- Carries a wafer robot's swing bearings behind its column. 60 a year; low mass.
- Datum: swing axis at the column's top face; x toward the column, y toward the vents, z up.
- Bearings: two 25 × 37 × 7, 8 mm apart, from z 2.5. A plate with M3 screws on 31 × 31 clamps their outer rings from above.
- Column: x 62 to 76; M5 threads (69, ±8); 4 mm dowels (69, -18), (69, 17), 6 mm high.
- Below: lift stop, M4 threads (41, ±7); swing stop, M4 screws (29, ±7); tie mount, M3 (41, 24).
- Above, z 24: motor plate, M4 screws (33, ±9), (56, ±9).
- At y 30, M3 screws (x, z): sensors (±7, 16), fan plate (-11, 4.5), (9, 4.5), tie mount (27, 16).
- Loads: 700 N upward at x 42.5; swing 4 N m.
- Room: y -23.5 to 31; x to 77.

The housing is an arm that holds the swing axis true to the column. It is milled from one block of 6061-T6, 99 × 53 × 24 mm.

Both bearings sit in one 37 mm H7 bore, cut from the top in one set-up, so they can't be out of line. The bore ends on a shoulder at 2.5 mm with a 34 mm opening. Bearings and spacer stack to 22 mm in a seat 21.5 mm deep. They stand 0.5 mm proud, and the clamp plate presses on the rings instead of the housing.

A stalled lift is the worst load. About the column's front edge, 700 × 33.5 / 7 = 3,350 N, or 1.7 kN for each M5 screw. These have 18 mm of metal under their heads.

A round hole and a slot take the dowels, so their spacing needn't match exactly. The lift stop's screws come from above, in counterbores 16 mm deep that leave 8 mm under the heads. The other attachments get threads in the block.

CAD program (CadQuery, mm):

```python
"""Spindle housing. Both sleeve bearings sit in one bore; the far end is dowelled on the upright's shoulder."""

import cadquery as cq

UP = (0, 0, 1)
DOWN = (0, 0, -1)
LEFT = (0, -1, 0)
PITCH = {2: 0.4, 3: 0.5, 4: 0.7, 5: 0.8}
CLEAR = {2: 2.4, 3: 3.4, 4: 4.5, 5: 5.5}
COUNTERBORE = {3: 6.5, 4: 8, 5: 10}
THREAD_DEPTH = {2: 5, 3: 7, 4: 9, 5: 10}
DOWEL_D = 4
DOWEL_DEPTH = 7
DOWEL_SLOT = 1.5
M4_GRIP = 8  # metal under the head of a sunk M4 x 16
REAM_STOCK, DRILL_POINT, LEAD_IN = 0.2, 0.3, 0.5  # the point of a 118 degree drill is 0.3 diameters long
RING_SHOULDER = 3  # a shoulder's bore is this much under the outer ring that it bears on
HOLE_MARGIN = 5
AXIS_X, AXIS_Y = -57, -10
UPRIGHT_X = 12
VENT_AT = (-58, 146)
UPRIGHT_T = 14
UPRIGHT_REAR, UPRIGHT_FRONT = UPRIGHT_X - UPRIGHT_T / 2, UPRIGHT_X + UPRIGHT_T / 2
SHOULDER_Z = 210
RAIL_X = UPRIGHT_REAR + 1
BLOCK_H = 16
BACK_T = 8
BACK_FRONT = RAIL_X - BLOCK_H
BACK_REAR = BACK_FRONT - BACK_T
LIFT_PAD = (7, 32)
CAP_GAP = 0.5  # caps and retainers clamp the outer rings, and stay this clear of their housings
STOP_T, STOP_SCREW_Y = 10, (-7, 7)
STOP_X = BACK_REAR + LIFT_PAD[0] - STOP_T / 2
SLEEVE_BEARING = (25, 37, 7)
SLEEVE_RETAINER_HOLES = (31, 31)
HOUSING_H, HOUSING_R, HOUSING_RIGHT, HOUSING_CORNER = 24, 23, 30, 9
HOUSING_TOP = SHOULDER_Z + HOUSING_H
HOUSING_SCREW_Y = (-8, 8)
HOUSING_DOWEL_Y = (-18, 17)
HOUSING_GRIP = 18
SPACER_L = 8
SLEEVE_BEARING_Z = [HOUSING_TOP + CAP_GAP - SLEEVE_BEARING[2] - drop for drop in (SPACER_L + SLEEVE_BEARING[2], 0)]
SWING_STOP_W = 24
SWING_STOP_HEEL = (24, 34)
SWING_STOP_SCREWS = [(sum(SWING_STOP_HEEL) / 2, side * (SWING_STOP_W / 2 - HOLE_MARGIN)) for side in (-1, 1)]
PLATE_SCREWS = [(x, side * 9) for x in (-24, -1) for side in (-1, 1)]
SWING_PLATE_SCREW_Z = 226
SWING_PLATE_SCREW_X = (-7, 7)
FAN_PLATE_SCREWS = [(VENT_AT[0] + side * 10, 214.5) for side in (-1, 1)]
TUBE_TIE, LEAD_TIE = (-16, 14, SHOULDER_Z), (-30, AXIS_Y + HOUSING_RIGHT, SWING_PLATE_SCREW_Z)


def corners(length, width):
    return [(u * length / 2, v * width / 2) for u in (-1, 1) for v in (-1, 1)]


def turn(*profile):
    """Revolves a closed outline of (diameter, height) about z."""
    outline = [(d / 2, z) for d, z in profile]
    return cq.Workplane("XZ").polyline(outline).close().revolve(360, (0, 0, 0), (0, 1, 0))


def blind(body, points, way, diameter, depth, drilled, bottom):
    """Holes of a finished diameter and depth, drilled smaller and deeper, that end in the drill's point."""
    tool = turn(
        (0, 0),
        (diameter, 0),
        (diameter, depth),
        (drilled, depth),
        (drilled, bottom),
        (0, bottom + DRILL_POINT * drilled),
    ).val()
    for point in points:
        place = cq.Location(cq.Plane(point, (1, 0, 0), way))
        body = body.cut(cq.Workplane(obj=tool.moved(place)))
    return body


def tap(body, points, way, size):
    """Blind threads, drilled three pitches deeper."""
    depth = THREAD_DEPTH[size]
    return blind(body, points, way, size, depth, size - PITCH[size], depth + 3 * PITCH[size])


def ream(body, points, way, diameter, depth):
    """Blind pin holes, drilled 1 deeper."""
    return blind(body, points, way, diameter, depth, round(diameter - REAM_STOCK, 1), depth + 1)


def counterbore(body, points, size, depth):
    """Screw holes through the housing, with their heads sunk in its top."""
    top = cq.Workplane("XY", origin=(0, 0, HOUSING_H))
    return body.copyWorkplane(top).pushPoints(points).cboreHole(CLEAR[size], COUNTERBORE[size], depth)


foot = UPRIGHT_X - AXIS_X
housing = (
    cq.Workplane("XY")
    .box(UPRIGHT_FRONT - AXIS_X + HOUSING_R, HOUSING_RIGHT + HOUSING_R, HOUSING_H, centered=False)
    .translate((-HOUSING_R, -HOUSING_R, 0))
    .edges("|Z and <X")
    .chamfer(HOUSING_CORNER)
)

# The bearing seat has a lead-in at its mouth, and a shoulder from its floor to the far face.
seat, lip = SLEEVE_BEARING[1], SLEEVE_BEARING[1] - RING_SHOULDER
floor = SLEEVE_BEARING_Z[0] - SHOULDER_Z
housing = housing.cut(
    turn(
        (0, HOUSING_H),
        (seat + 2 * LEAD_IN, HOUSING_H),
        (seat, HOUSING_H - LEAD_IN),
        (seat, floor),
        (lip, floor),
        (lip, 0),
        (0, 0),
    )
)
housing = tap(housing, [(x, y, HOUSING_H) for x, y in corners(*SLEEVE_RETAINER_HOLES)], DOWN, 3)
housing = counterbore(housing, [(foot, y) for y in HOUSING_SCREW_Y], 5, HOUSING_H - HOUSING_GRIP)

# A reamed hole, and a slot in line with it, for two dowels that stand in another piece.
housing = ream(housing, [(foot, HOUSING_DOWEL_Y[0], 0)], UP, DOWEL_D, DOWEL_DEPTH)
housing = housing.cut(
    cq.Workplane("XY")
    .center(foot, HOUSING_DOWEL_Y[1])
    .slot2D(DOWEL_SLOT + DOWEL_D, DOWEL_D, 90)
    .extrude(DOWEL_DEPTH)
)

housing = tap(housing, [(x - AXIS_X, y, HOUSING_H) for x, y in PLATE_SCREWS], DOWN, 4)
housing = counterbore(housing, [(STOP_X - AXIS_X, y) for y in STOP_SCREW_Y], 4, HOUSING_H - M4_GRIP)
housing = tap(housing, [(x, y, 0) for x, y in SWING_STOP_SCREWS], UP, 4)
for (x, y, z), way in ((TUBE_TIE, UP), (LEAD_TIE, LEFT)):
    housing = tap(housing, [(x - AXIS_X, y - AXIS_Y, z - SHOULDER_Z)], way, 3)
housing = tap(housing, [(x, HOUSING_RIGHT, SWING_PLATE_SCREW_Z - SHOULDER_Z) for x in SWING_PLATE_SCREW_X], LEFT, 3)
housing = tap(housing, [(x - AXIS_X, HOUSING_RIGHT, z - SHOULDER_Z) for x, z in FAN_PLATE_SCREWS], LEFT, 3)

result = housing
```
